This is the first gear on a servo motor that turns a robot's waist. Distances are in front of the motor's mounting face.

The shaft is 15.98 mm across, from a 20 mm shoulder at 5 to its end at 30. It has a parallel key, 5 wide and 18 long, from 8 to 26, which stands 2 mm proud. An M5 screw in the shaft's end, with a washer of 24 mm, holds the gear on. The driven gear has 116 teeth of module 1.5 at 20°, lies from 17 to 30, and its axis is 105 mm away. The motor goes in with its gear fitted, through a 44 mm hole.

The motor gives 3.2 N m, 9.6 at peak, and about 3900 rpm. It reverses all the time, so play matters. The gears run in grease. 60 a year.

The centre distance settles the teeth: 2 × 105 / 1.5 − 116 = 24. Their tips measure 39, which passes the 44 hole with 2.5 all round.

At 9.6 N m the tooth force is 9.6 / 0.018 = 533 N. Over 13 mm of mesh that is about 80 MPa at the root. Wear under constant reversing is the harder duty, so I take 42CrMo4, hob it and harden the teeth. Each tooth is thinned by only 0.08 for backlash.

The toothed part runs from 16 to 31, 1 mm past the driven gear on each side. Behind it a 28 mm hub reaches back to the shaft's shoulder. It is smaller than the 32.3 root circle, so the hob can run out over it.

The gear ends 1 mm beyond the shaft, so the washer clamps the gear and not the shaft's end. The keyway is broached right through, 5 wide, with 0.3 of room over the key.

The part in CadQuery (millimetres):

```python
"""Waist pinion."""

import math
import cadquery as cq

# The servo motor: z = 0 is its mounting face; the shaft points to -z.
SHAFT = 16
REACH = 30  # shaft's end before the mounting face
KEY_W = 5
KEY_DEPTH = 3
SHAFT_STEP = 5  # the large shaft's shoulder before the mounting face
BACKLASH = 0.08  # off the thickness of each spur gear's teeth
WAIST_MODULE = 1.5
WAIST_PINION = 24


def gear_teeth(module, teeth, z0, z1):
    """An involute spur gear, 20 degrees, with a tooth on +x."""
    pitch = module * teeth / 2
    base, tip, root = pitch * math.cos(math.radians(20)), pitch + module + 0.05, pitch - 1.25 * module

    def involute(r):
        a = math.acos(min(base / r, 1))
        return math.tan(a) - a

    def half(r):
        return (math.pi * module / 2 - BACKLASH) / (2 * pitch) + involute(pitch) - involute(r)

    def spot(r, a):
        return r * math.cos(a), r * math.sin(a)

    step = 2 * math.pi / teeth
    outline = cq.Workplane("XY", origin=(0, 0, z0)).moveTo(*spot(root, -half(root)))
    for k in range(teeth):
        a = k * step
        if k:
            outline = outline.lineTo(*spot(root, a - half(root)))
        outline = (
            outline.lineTo(*spot(base, a - half(base)))
            .threePointArc(spot(pitch, a - half(pitch)), spot(tip, a - half(tip)))
            .lineTo(*spot(tip, a + half(tip)))
            .threePointArc(spot(pitch, a + half(pitch)), spot(base, a + half(base)))
            .lineTo(*spot(root, a + half(root)))
        )
    return outline.close().extrude(z1 - z0)


def keyway(z0, z1):
    depth = SHAFT / 2 + KEY_W - KEY_DEPTH + 0.3
    return cq.Workplane("XY", origin=(0, 0, z0)).box(depth, KEY_W, z1 - z0, centered=(False, True, False))


def tip_diameter(module, teeth):
    return module * (teeth + 2)


PINION_Z, PINION_W = -REACH - 1, 15


def waist_pinion_blank():
    tip = tip_diameter(WAIST_MODULE, WAIST_PINION)
    return (
        cq.Workplane("XZ")
        .polyline([
            (SHAFT / 2, PINION_Z),
            (tip / 2, PINION_Z),
            (tip / 2, PINION_Z + PINION_W),
            (14, PINION_Z + PINION_W),
            (14, -SHAFT_STEP - 0.5),
            (14 - 0.5, -SHAFT_STEP),
            (SHAFT / 2 + 0.4, -SHAFT_STEP),
            (SHAFT / 2, -SHAFT_STEP - 0.4),
        ])
        .close()
        .revolve(360, (0, 0, 0), (0, 1, 0))
    )


pinion = (
    waist_pinion_blank()
    .intersect(gear_teeth(WAIST_MODULE, WAIST_PINION, PINION_Z - 1, 0))
    .cut(keyway(PINION_Z, -SHAFT_STEP))
)

result = pinion
```
